- A check valve on the end wall of a pool robot: shut by the pump's suction under water, open by itself to drain the hull when the robot is lifted out.
- The wall is upright and 2.8 mm thick. Its three barred windows lie between 30 and 54 mm above the floor and within 94 mm either side of the middle. The slots between the bars are 9.2 mm wide.
- For hanging it, the wall has seven 4 mm holes, 30 mm apart, centred, 64 mm above the floor.
- A soft brush turns outside, and comes within 7 mm of the wall at 48 mm height.
- Inside, a filter slides in from below, and comes within 8.8 mm of the wall at the height of the holes.
- Chlorinated or salted water, then drying in the sun.
- It must go on without tools or loose fasteners. 60,000 a year.

Only a few centimetres of water push this valve open, so it has to bend easily and needs no hinge. A flat EPDM sheet 1.5 mm thick does that, stands pool water and leaves 5.5 mm to the brush.

The sheet is 200 × 44 mm. It laps the windows by 6 mm at the ends and 5 mm below. Under suction the wall's bars carry it, since no slot is wider than 9.2 mm.

Seven pegs are moulded on in one row. Each has a thin tail that is pulled through the wall until a barb, 5.2 mm across, stands behind the 4 mm hole. The stem is as long as the wall is thick, so the sheet lies close.

The tails are long enough to pull by hand: when the barb meets its hole, 14 mm of tail stands out behind the wall. Tails 12 mm shorter would clear the filter, but give the fingers only 2.4 mm. The tails stay whole, since cutting them would take a tool. They reach 19 mm behind the wall, where the filter leaves 8.8 mm. Being soft and at most 2.8 mm thick beyond the barb, they are folded upward by the filter as it slides in, away from the windows.

It is pressed flat in a two-part mould. The rubber is soft enough for the barbs to strip out without slides.

CAD program (CadQuery, mm):

```python
"""Drain flap. Lies flat, its row of pegs along x.

On the robot, y = 0 is 64 mm above the floor, +y points down, and z = 0 lies on the wall's outer face.
"""

import cadquery as cq

WALL = 2.8
DRAIN_PEGS = [30 * k for k in range(-3, 4)]
DRAIN_FLAP_X = 100
FLAP_T, PEG_D = 1.5, 4
TAIL = 19  # reach behind the wall: the fingers get 14 when the barb meets its hole, and the filter folds it upward


def turned(points):
    """Points (radius, z) revolved about z."""
    return cq.Workplane("XZ").polyline(points).close().revolve(360, (0, 0), (0, 1))


def flap_peg(grip):
    """A rubber tail that is pulled through a hole until its barb stands behind the wall."""
    r = PEG_D / 2
    return turned([(0, 0), (r, 0), (r, -grip), (r + 0.6, -grip), (r + 0.6, -grip - 0.6), (1.4, -grip - 3), (1.1, -grip - TAIL), (0, -grip - TAIL)])


flap = (
    cq.Workplane("XY")
    .center(0, 17)
    .rect(2 * DRAIN_FLAP_X, 44)
    .extrude(FLAP_T)
    .edges("|Z")
    .fillet(3)
)
for x in DRAIN_PEGS:
    flap = flap.union(flap_peg(WALL).translate((x, 0, 0)))

result = flap
```
